Two identical plates close the long sides of a xylene bath; one of them also positions the insert that stands inside.

From the bath's front end and lower edge:

1. The folded shell they close is 245 mm long over its end walls and 62 mm high outside, with 2 mm radii at its lower corners. At the rim each end wall folds outward into a handle, which reaches 15 mm beyond the plate.
2. The insert has two hooks of 1 mm sheet, centred at 3.75 and 241.25 mm. They cross the plate with their lower edge 4 mm below the rim.
3. The front hook sets the insert's position within 0.3 mm each way. The hooks' spacing may vary by 1 mm.
4. The insert is dropped in by a gloved hand.
5. Seams must hold xylene.
6. Quantity: 400 a year.

Locating the insert at both hooks would jam it whenever their spacing varied. Only the front notch is therefore close: 1.4 mm wide for 1 mm sheet, or 0.2 mm of play each way. The rear notch is 5 mm wide and allows 2 mm each way.

Both notches are 5 mm deep. The hooks stop 4 mm below the rim, so they clear the notch floor by 1 mm and do not carry the insert. Slopes of 2.2 mm at the mouths guide them in.

The plate is 1 mm 304 stainless, cut flat by laser and welded to the shell. Its outline matches the shell, including the 2 mm lower corners, so the weld follows an even edge along the floor and both ends. Only the rear upper corner is cut: the wide notch's outer slope runs out through the plate's end, 0.95 mm below the rim. The weld is less than 1 mm shorter there, but no xylene stands so high: it would first run out over the notch floors, 5 mm below the rim.

Both sides carry the same notches. One part fits left and right.

CAD program (build123d, mm):

```python
"""Bath side."""

import math
from functools import cache
from typing import NamedTuple
from build123d import *

RIGHT = (1, 0, 0)
REAR = (0, 1, 0)
FRONT = (0, -1, 0)
UP = (0, 0, 1)
CUT = Mode.SUBTRACT


class Run(NamedTuple):
    """From one coordinate to another."""

    lo: float
    hi: float
    mid = property(lambda self: (self.lo + self.hi) / 2)
    size = property(lambda self: self.hi - self.lo)

    def inset(self, by):
        return Run(self.lo + by, self.hi - by)


def about(mid, size):
    return Run(mid - size / 2, mid + size / 2)


def beyond(start, size):
    return Run(*sorted((start, start + size)))


class Span:
    """The room that a piece takes in the machine. Its lowest corner is the piece's origin; it gives the piece's sketch planes."""

    def __init__(self, x, y, z):
        self.x, self.y, self.z = Run(*x), Run(*y), Run(*z)
        self.corner = Vector(self.x.lo, self.y.lo, self.z.lo)
        self.place = Location(self.corner)

    def plane(self, origin, x_dir, z_dir):
        return Plane(Vector(origin) - self.corner, x_dir, z_dir)

    def own(self, *points):
        return [Vector(point) - self.corner for point in points]

    def plan(self, z=None):
        return self.plane((0, 0, self.z.lo if z is None else z), RIGHT, UP)

    def front(self, y=None):
        return self.plane((0, self.y.hi if y is None else y, 0), RIGHT, FRONT)

    def side(self, x=None):
        return self.plane((self.x.lo if x is None else x, 0, 0), REAR, RIGHT)


BAY = Run(77, 190)  # the loading bay between the two covers
LANE = BAY.mid
SLIDE_LONG = 75
SLIDE_T = 1
SLIDE_Y, SLIDE_Z = 184, 349  # middle and underside of a slide on the bed
LONGEST_SLIDE = 76
SLIDE_FRONT = SLIDE_Y - LONGEST_SLIDE / 2  # the end that stood on the rack's floor
SLOTS = 30
GRIP_STROKE, GRIP_ABOVE = 120, 10  # it rises that far above the bed
PIVOT_Y, PIVOT_Z = 256, SLIDE_Z + SLIDE_T / 2
PIVOT_TO_SLIDE = PIVOT_Y - SLIDE_FRONT - SLIDE_LONG
RACK_WALL = 2
RACK_PITCH = 3.8
RACK_CENTRES = 117.8
TAKEN = 4
BATH_Y = PIVOT_Y - RACK_CENTRES / 2 - ((SLOTS - 1) / 2 - TAKEN) * RACK_PITCH
RACK_FLOOR = PIVOT_Z + GRIP_ABOVE - GRIP_STROKE - PIVOT_TO_SLIDE - SLIDE_LONG
THIN = 1  # sheet of bath, adapter, boxes and inner walls
ADAPTER = Span(about(LANE, 33.2), about(BATH_Y, 238.5), beyond(RACK_FLOOR - RACK_WALL - THIN, 77))
BATH = Span(about(LANE, 36), about(BATH_Y, 245), beyond(ADAPTER.z.lo - THIN, 62))
BATH_SIDE = Span(beyond(BATH.x.lo, -THIN), BATH.y, BATH.z)
HOOK_SLIT = 1.4
HOOK_LEAD = 2.2
RIM_NOTCHES, RIM_NOTCH_Z = (HOOK_SLIT, 5), BATH.z.hi - 5


def outline(*corners, mode=Mode.ADD):
    """A polygon; a third number rounds that corner."""
    with BuildSketch(mode=Mode.PRIVATE) as shape:
        Polygon(*[corner[:2] for corner in corners], align=None)
        for u, v, r in (corner for corner in corners if len(corner) == 3):
            fillet(shape.vertices().sort_by_distance((u, v, 0))[0], r)
    add(shape.sketch, mode=mode)


def welded_side(s):
    outline((s.y.lo, s.z.lo, 2 * THIN), (s.y.hi, s.z.lo, 2 * THIN), (s.y.hi, s.z.hi), (s.y.lo, s.z.hi))


def notch(across, mouth, floor, lead):
    """A notch in a sketch's upper or lower edge, with a lead-in."""
    neck = mouth + math.copysign(lead, floor - mouth)
    outline((across.lo - lead, mouth), (across.lo, neck), (across.lo, floor), (across.hi, floor), (across.hi, neck), (across.hi + lead, mouth), mode=CUT)


@cache
def make_bath_side():
    s = BATH_SIDE
    with BuildPart() as side:
        with BuildSketch(s.side()):
            welded_side(s)
            for y, wide in zip(ADAPTER.y.inset(THIN / 2), RIM_NOTCHES):
                notch(about(y, wide), s.z.hi, RIM_NOTCH_Z, HOOK_LEAD)
        extrude(amount=THIN)
    return side.part


result = make_bath_side()
```
